- Guides the square ram that carries a track's idler. Two collars, 260 mm apart, hold each ram straight.
- The ram is bright stainless tube, 60 mm square with 4 mm corners. It slides for tensioning and recoils by up to 25 mm.
- The collar sits in a 5 mm steel bulkhead with a 68.2 mm square hole, corners 8 mm, and goes in from behind. Four M4 threads lie round the ram's axis, 84 mm apart across and 40 mm up and down.
- The ram also enters from behind.
- An upright pin, 8 mm thick and 80 mm long, goes through the ram 19 mm beside its axis. It ends the ram's travel to the rear on the front end of the rear collar, 15 mm in front of the bulkhead's rear face. If the tension screw is turned on, the pin presses there with up to 3.5 kN before the recoil spring gives.
- Load: 1.6 kN sideways at the idler, up to 494 mm behind the front collar.
- Mud, water and grit; no regular greasing.
- 120 a year, without a mould.

The rear collar works hardest. By levers it takes 1.6 x 494 / 260 = 3.0 kN. Over about 52 mm of flat and a guide length near 20 mm that is 3 MPa, which acetal bears while running dry on bright stainless steel. Acetal also takes up little water, so the bore keeps its size.

A mould is out of the question, so the collar is milled from plate. A 68 mm square spigot, 15 mm long, fills the bulkhead's hole and takes the side load, so the screws only hold the collar in, at the rear also against the ram's pin. The flange behind is 96 x 76 x 5 mm and carries the four screws.

As drawn, the collar can't take the pin's 3.5 kN. Above and below the bore the spigot's end is only 3.2 mm wide, so the pin would dig in: even sunk to half its thickness, it would press with 3500 / (2 x 3.2 x 8) = 68 MPa, and acetal yields at about 65. The two nearer screws would take 3.5 x (42 + 19) / 84 = 2.5 kN, or 1.27 kN each. They stand 8 mm outside the spigot, and each has 38 mm of the flange's height, so the flange would bend at 1270 x 8 / (38 x 5² / 6) = 64 MPa, about where acetal yields. If it gave way, the steel bulkhead would still catch the pin, which is longer than the hole is high.

So the pin must stop on steel: two flat bars, 8 mm high, 12 mm thick and 100 mm long, welded across the front of the rear bulkhead, one along the hole's upper edge and one along its lower. Each takes 1.75 kN over the 68 mm hole, at most 1750 x 68 / 4 / (8 x 12² / 6) = 155 MPa, and mild steel yields at 235. They stand 2 mm in front of the collar, so the pin's hole moves 2 mm forward in the ram to keep the travel. Until they are on, stop turning the tension screw when the pin touches.

The bore is 60.6 mm, 0.3 mm of play a side: enough to slide freely, and close enough to wipe off mud. A 1 mm chamfer on the flange side leads the ram in. It is cut after the piece is turned over.

The model, in CadQuery:

```python
"""Ram collar."""

import cadquery as cq

CLEAR = {4: 4.5, 8: 9, 10: 11, 16: 17}  # clearance holes by thread
RAM = 60
RAM_R = 4
RAM_PLAY = 0.3
GUIDE, GUIDE_R, GUIDE_L, GUIDE_FLANGE, GUIDE_SCREWS = 68, 8, 15, (96, 76, 5), (84, 40)  # a collar's spigot and flange
EDGE = 1  # lead-in chamfer

GUIDE_BORE = RAM + 2 * RAM_PLAY

flange = (
    cq.Workplane("XY")
    .rect(*GUIDE_FLANGE[:2])
    .extrude(-GUIDE_FLANGE[2])
    .edges("|Z")
    .fillet(GUIDE_R)
    .faces(">Z")
    .workplane(origin=(0, 0, 0))
    .rect(*GUIDE_SCREWS, forConstruction=True)
    .vertices()
    .hole(CLEAR[4])
)

spigot = (
    cq.Workplane("XY")
    .rect(GUIDE, GUIDE)
    .extrude(GUIDE_L)
    .edges("|Z")
    .fillet(GUIDE_R)
    .faces(">Z")
    .edges()
    .chamfer(EDGE / 2)
)

bore = (
    cq.Workplane("XY")
    .rect(GUIDE_BORE, GUIDE_BORE)
    .extrude(GUIDE_L, both=True)
    .edges("|Z")
    .fillet(RAM_R)
)

result = (
    flange.union(spigot)
    .cut(bore)
    .faces("<Z")
    .edges(
        cq.selectors.BoxSelector(
            (-GUIDE / 2, -GUIDE / 2, -GUIDE_FLANGE[2] - 1),
            (GUIDE / 2, GUIDE / 2, -GUIDE_FLANGE[2] + 1),
            boundingbox=True,
        )
    )
    .chamfer(EDGE)
)
```
